Design the metal link between an alumina insulator and the stainless connector sleeve of a 7 kV vacuum feedthrough. It is on the earthed side. Air at 1 bar is inside it and ultra-high vacuum outside.

At one end the ceramic offers a metallised band, 9 mm across and 3 mm long, behind which a collar steps up to 10 mm. At the other end the sleeve has a socket 2.5 mm deep, which we will bore 0.1 mm over your outside diameter. Taking the socket's floor as datum, the ceramic's collar may stand up to 13 mm away. Between the two the sleeve is relieved to a 12 mm bore. A plug nose 5.8 mm across passes through the middle.

The feedthrough is joined in a furnace as one upright stack, connector at the bottom, and the pump is later baked at up to 300 °C many times. Steel expands more than twice as much as alumina, and the ceramic must not crack or leak. 1,000 a year.

Brazed directly to steel, the ceramic would be strained at every bake. The cup separates them with a thin skirt that can flex. Kovar expands much like alumina, so the joint on the ceramic stays lightly stressed, and the steel's movement is taken at the other end.

It is a plain turned ring, 10 mm outside, 9.1 mm bore and 12 mm long. The bore leaves 0.05 mm a side on the band for the braze. The collar's 0.5 mm step rests on the 0.45 mm wall, so the stack stands square in the furnace without a jig for this joint.

Of the length, 3 mm grips the band and 2.5 mm sits in the socket. That leaves 6.5 mm free. Bending at the edge of a thin tube dies out over a few times √(4.8 x 0.45) = 1.5 mm, so little of the steel's movement reaches the ceramic.

Pressure hardly matters: 0.1 x 4.55 / 0.45 = 1 MPa round the wall.

The part in CadQuery (millimetres):

```python
"""Outer cup. A thin skirt, free for 6.5 mm between ceramic and steel to take up their unlike expansion."""

import cadquery as cq

BRAZE_PLAY = 0.1
BAND_D = 9
CUP_D = 10
CUP_BORE = BAND_D + BRAZE_PLAY
OUTER_CUP_L = 12

result = cq.Workplane("XY").circle(CUP_D / 2).circle(CUP_BORE / 2).extrude(OUTER_CUP_L)
```
